- Keeps a row of cables in place on top of a rail cart's long beam.
- The cables lie side by side on the beam: up to seven, the thickest 16 mm, together 64 mm wide with their gaps.
- Datum: the beam's inner top edge. A frame tube stands on the beam 95 mm outboard of it, so the hoop must fit within that strip. The edge is rounded to a 14 mm radius, which leaves 81 mm of the strip flat.
- Four hoops share each beam, 400 mm apart.
- The cables are threaded through after painting, and must not be cut by the hoop's edges.
- Loads: the cables' weight and a fitter's pull.
- Dust and splashes, indoors.
- 320 a year.

Seven cables in a row need a low, wide bridge. I laser-cut a 25 mm strip of 3 mm S235 and bend it twice to a U that is welded to the beam by its legs.

Outside it measures 80 mm, which fits the 95 mm strip. It stands from 12 to 92 mm outboard of the datum, 3 mm clear of the frame tube. The inner leg reaches 2 mm over the beam's rounding, where the weld fills a gap of 0.1 mm. Inside it is 74 mm wide, 10 mm more than the row. The 36 mm legs leave 33 mm of height, so a 16 mm cable can be threaded past others that are already there.

The bends have a 3 mm inner radius, equal to the sheet. The strip is tumbled before welding, because laser-cut edges would cut the cable jackets, and it is painted with the beam.

The model, in build123d:

```python
"""Cable hoop, drawn upside down: the crown's outer face lies on z = 0 and the legs point up.

X runs across the beam, Y along it; x = 0 is 52 mm outboard of the beam's inner edge."""

from build123d import *

HOOP_W = 80
HOOP_H = 36
HOOP_L = 25
HOOP_T = 3
Z = Vector(0, 0, 1)
HOOP_PATH = [(-HOOP_W / 2, HOOP_H), (-HOOP_W / 2, 0), (HOOP_W / 2, 0), (HOOP_W / 2, HOOP_H)]
path = HOOP_PATH
t = HOOP_T
r = HOOP_T
width = HOOP_L

under = [Vector(*point) for point in path]
left = [Z.cross(b - a).normalized() for a, b in zip(under, under[1:])]
over = [point + (m + n) * (t / (1 + m.dot(n))) for point, m, n in zip(under, left[:1] + left, left + left[-1:])]
with BuildPart() as p:
    with BuildSketch(Plane.XZ) as section:
        Polygon(*[(v.X, v.Y) for v in under + over[::-1]], align=None)
        for k in range(1, len(path) - 1):
            inside, outside = (over, under) if left[k - 1].cross(left[k]).Z > 0 else (under, over)
            fillet(section.vertices().sort_by_distance(inside[k])[0], r)
            fillet(section.vertices().sort_by_distance(outside[k])[0], r + t)
    extrude(amount=width / 2, both=True)

result = p.part
```
